An electrician turns a cabinet's main isolator by this handle on the door, often with gloves on. It takes about 12 Nm; design for 20 Nm, also against the end stops.

Heights are from the door's face, on the handle's axis.
- A fixed collar, 56 mm in diameter, ends at 24 mm. In its face are two opposite arc tracks, radii 12.8 to 23.2 mm, 6 mm deep and 135 degrees long. They must limit the handle to 90 degrees. Seen from the front, one runs from 2.5 to 137.5 degrees, counted anticlockwise from level right.
- A 14 mm square spigot rises from the collar to 44 mm. An M5 screw comes through it from behind and ends at 52 mm.
- At off the spigot's sides are level and upright, and the grip slants 25 degrees from level, its right end up. On is 90 degrees clockwise from there.

The handle may sweep a radius of 120 mm and stand out 150 mm. Indoors, up to 35 °C. At 150 a year there is no money for a mould.

With no mould to pay for, I print the handle in PA12 powder, which also allows a hollow grip in one piece.

Two wings end in 35 mm balls, 160 mm apart. At 12 Nm each hand or finger pushes with 12 / 0.16 = 75 N. The balls stand 47 mm off the door, room for a gloved hand.

The walls are 3 mm. Inside, a 30 mm hub surrounds the spigot, and crossed ribs tie it to the neck, so the torque doesn't rest on the thin floor alone. A 5 mm hole behind each ball lets loose powder out and faces the door.

Two lugs under the neck, each 45 degrees long, run in the 135 degree tracks and leave 90 degrees. At 20 Nm each takes 20,000 / (2 x 18) = 556 N on a face of 10 x 5.6 mm, 10 MPa.

The square socket is 14.1 mm wide and turned 25 degrees to the wings, which gives the slant at off. Above it, a 6 mm bore takes a threaded insert for the M5 screw.

CAD program (CadQuery, mm):

```python
"""Switch handle."""

import math
import cadquery as cq

PLAY = 0.2  # a side, on printed and cut fits
HANDLE_SLANT = 25
HANDLE_TURN = 90
COLLAR_D = 56
COLLAR_H = 24
WING_Z, WING_REACH, WING_BALL = 65, 80, 35
WING_ROWS = [(0, 24, 17), (20, 22, 16.5), (40, 17, 14.5), (60, 14, 13), (80, 13.5, 13)]  # along the wing, half width, half depth
HUB_SEAM = 0.8
LUG_R, LUG_ARC, LUG_H = (13, 23), 45, 6  # the two stop lugs
SPIGOT = 14
SPIGOT_TOP = 44
HANDLE_WALL, HANDLE_HUB, HANDLE_RIB, HANDLE_RIB_TOP, POWDER_HOLE = 3, 30, 45, 38, 5


def polar(r, degrees):
    return r * math.cos(math.radians(degrees)), r * math.sin(math.radians(degrees))


def level(z):
    return cq.Workplane("XY", origin=(0, 0, z))


def sectors(plane, radii, middle, angle):
    """Two opposite pieces of a ring, each over the angle given."""
    inner, outer = radii
    for turn in (middle, middle + 180):
        start, end = turn - angle / 2, turn + angle / 2
        plane = (
            plane.moveTo(*polar(inner, start))
            .lineTo(*polar(outer, start))
            .threePointArc(polar(outer, turn), polar(outer, end))
            .lineTo(*polar(inner, end))
            .threePointArc(polar(inner, turn), polar(inner, start))
            .close()
        )
    return plane


def handle_body(wall):
    """Wings, ball ends and neck; with a wall, the room inside them."""
    foot = COLLAR_H + PLAY + wall
    down, along = cq.Vector(0, 0, -1), cq.Vector(1, 0, 0)
    rows = [(-x, w, d) for x, w, d in WING_ROWS[:0:-1]] + WING_ROWS
    wings = cq.Solid.makeLoft(
        [
            cq.Wire.makeEllipse(deep - wall, wide - wall, cq.Vector(x, 0, WING_Z), along, down)
            for x, wide, deep in rows
        ]
    )
    body = cq.Workplane(obj=wings)
    for s in (-1, 1):
        end = cq.Plane((s * WING_REACH, 0, WING_Z), down, along)
        body = body.union(cq.Workplane(end).sphere(WING_BALL / 2 - wall))
    neck = cq.Solid.makeCone(
        COLLAR_D / 2 - 3 - wall, 20 - wall, WING_Z - foot, cq.Vector(0, 0, foot)
    )
    return body.union(cq.Workplane(obj=neck))


def hub_seam():
    return (
        level(WING_Z - WING_BALL / 2)
        .circle((COLLAR_D + HUB_SEAM) / 2)
        .circle((COLLAR_D - HUB_SEAM) / 2)
        .extrude(WING_BALL)
        .cut(handle_body(HUB_SEAM))
    )


foot = COLLAR_H + PLAY

part = handle_body(0).cut(hub_seam()).cut(handle_body(HANDLE_WALL))
part = part.union(level(foot).circle(HANDLE_HUB / 2).extrude(SPIGOT_TOP + 12 - foot))
for w, h in ((HANDLE_RIB, HANDLE_WALL), (HANDLE_WALL, HANDLE_RIB)):  # ribs tie the hub to the neck
    part = part.union(level(foot).rect(w, h).extrude(HANDLE_RIB_TOP - foot))
part = part.cut(
    level(foot)
    .pushPoints([(s * WING_REACH, 0) for s in (-1, 1)])
    .circle(POWDER_HOLE / 2)
    .extrude(WING_Z - foot)
)
part = part.union(sectors(level(foot), LUG_R, HANDLE_TURN, LUG_ARC).extrude(-(LUG_H - PLAY)))
part = part.cut(
    level(foot)
    .rect(SPIGOT + 0.1, SPIGOT + 0.1)
    .extrude(SPIGOT_TOP - foot)
    .rotate((0, 0, 0), (0, 0, 1), -HANDLE_SLANT)
)
part = part.cut(level(SPIGOT_TOP).circle(6 / 2).extrude(10))  # M5 insert

result = part
```
